Requirements for the upright plate that closes each end of a cart's load bed:

- It keeps crates from sliding off: up to 510 N from a 200 kg load on a 15° slope, pushed by a crate edge 400 mm wide. It should reach at least 60 mm above the bed.
- Datum: the bed's top face and centre line, at the bed's end. The bed is a 1.9 mm steel sheet with side flanges at y ±282 that reach 20 mm down. The plate is welded to it.
- A 16 mm steel tube runs along each side of the bed, centred at y ±290, z −17. The plate closes the tube's end.
- Sleeves 25 mm across, for the side rails, are welded to the inner face, centred at z 34, from y ±164 to ±232.
- At one end a remote control of 0.5 kg clings to the outer face by two magnets of 30 N each, 34 mm wide and 100 mm high, centred at y 33 and 149, z 22.

Outdoor use, painted, 400 a year.

The magnets and the welds both ask for mild steel, and a flat laser-cut plate of 2.28 mm DC01 needs no folding.

It rises 78 mm above the bed. If the crate pushes at the very top edge, the plate bends at the bed with 510 × 78 / (400 × 2.28² / 6) = 115 MPa, which is acceptable for a rare slide. The weld hands the same moment to the bed, which is DC01 too but only 1.9 mm thick: 510 × 78 / (400 × 1.9² / 6) = 165 MPa, more than the 140 MPa that DC01 is sure to bear before it yields. But the sleeves stand 25 mm in front of the plate and only 328 mm apart, so an upright crate meets them first, at z 34. Each sleeve takes half the push and spreads it at 45° over 68 + 2 × 34 = 136 mm of the bed. The bed then sees 255 × 34 / (136 × 1.9² / 6) = 106 MPa, which is acceptable. Only a crate edge that overhangs the sleeves could bend the bed's end for good.

The lower edge runs about 12 mm below the bed's top, enough to cover the sheet's end and take the weld. The magnets reach 28 mm below, so their lowest 16 mm have no steel behind them. The rest still pulls with about 2 × 30 × 0.84 = 50 N, which at a friction of 0.2 holds 10 N against the remote's 5 N. At each side an ear drops to 26 mm below, over the flange and the tube's end. A 4.5 mm hole in each ear vents the tube, which would otherwise be sealed during welding and coating.

The outline is symmetrical where it meets the bed, so the same plate fits both ends. Outer corners are rounded by 3 to 5 mm.

The part in FreeCAD (millimetres):

```python
"""End plate.

The origin is on the ground under the cart's middle, with X outward and Z up: the bed ends at x 560, and its top face is at z 653.9.
"""

import math

import FreeCAD as App
import Part
from FreeCAD import Vector

SHEET = 2.28
DECK_X = 560
DECK_Y = 282
END_Y, END_LOW, END_TOP, END_TAB, END_HOLES = 292, 642, 732, (7, 628), [(-70, 658), (-70, 716)]
EDGE_D = 16
EDGE_Z = 637


def outline(x, corners):
    """A polygon of (y, z, corner radius) in the plane at x."""
    points = [Vector(x, c[0], c[1]) for c in corners]
    arcs = []
    for i, p in enumerate(points):
        radius = corners[i][2]
        a = (points[i - 1] - p).normalize()
        b = (points[(i + 1) % len(points)] - p).normalize()
        half_angle = a.getAngle(b) / 2
        setback = radius / math.tan(half_angle)
        middle = (a + b).normalize() * (radius / math.sin(half_angle) - radius)
        arcs.append((p + a * setback, p + middle, p + b * setback))
    edges = []
    for i, (start, middle, end) in enumerate(arcs):
        edges.append(Part.LineSegment(arcs[i - 1][2], start).toShape())
        edges.append(Part.Arc(start, middle, end).toShape())
    return Part.Face(Part.Wire(edges))


def mirrored(half):
    """A whole outline from its +y half."""
    return half + [(-c[0], *c[1:]) for c in reversed(half)]


def pierce(shape, diameter, places, reach=20):
    for y, z in places:
        shape = shape.cut(Part.makeCylinder(diameter / 2, 2 * reach, Vector(DECK_X - reach, y, z), Vector(1, 0, 0)))
    return shape


ear = EDGE_Z - EDGE_D / 2 - 1
part = outline(DECK_X, mirrored([
    (*END_TAB, 5),
    (END_TAB[0], END_LOW, 2),
    (DECK_Y - 4, END_LOW, 2),
    (DECK_Y - 4, ear, 3),
    (DECK_Y + EDGE_D, ear, 5),
    (DECK_Y + EDGE_D, EDGE_Z + 8, 3),
    (END_Y, EDGE_Z + 14, 3),
    (END_Y, END_TOP, 5),
])).extrude(Vector(SHEET, 0, 0))
part = pierce(part, 4.5, END_HOLES)
part = pierce(part, 4.5, mirrored([(DECK_Y + EDGE_D / 2, EDGE_Z)]))  # vents of the edge tubes

result = part
Part.show(result)
```
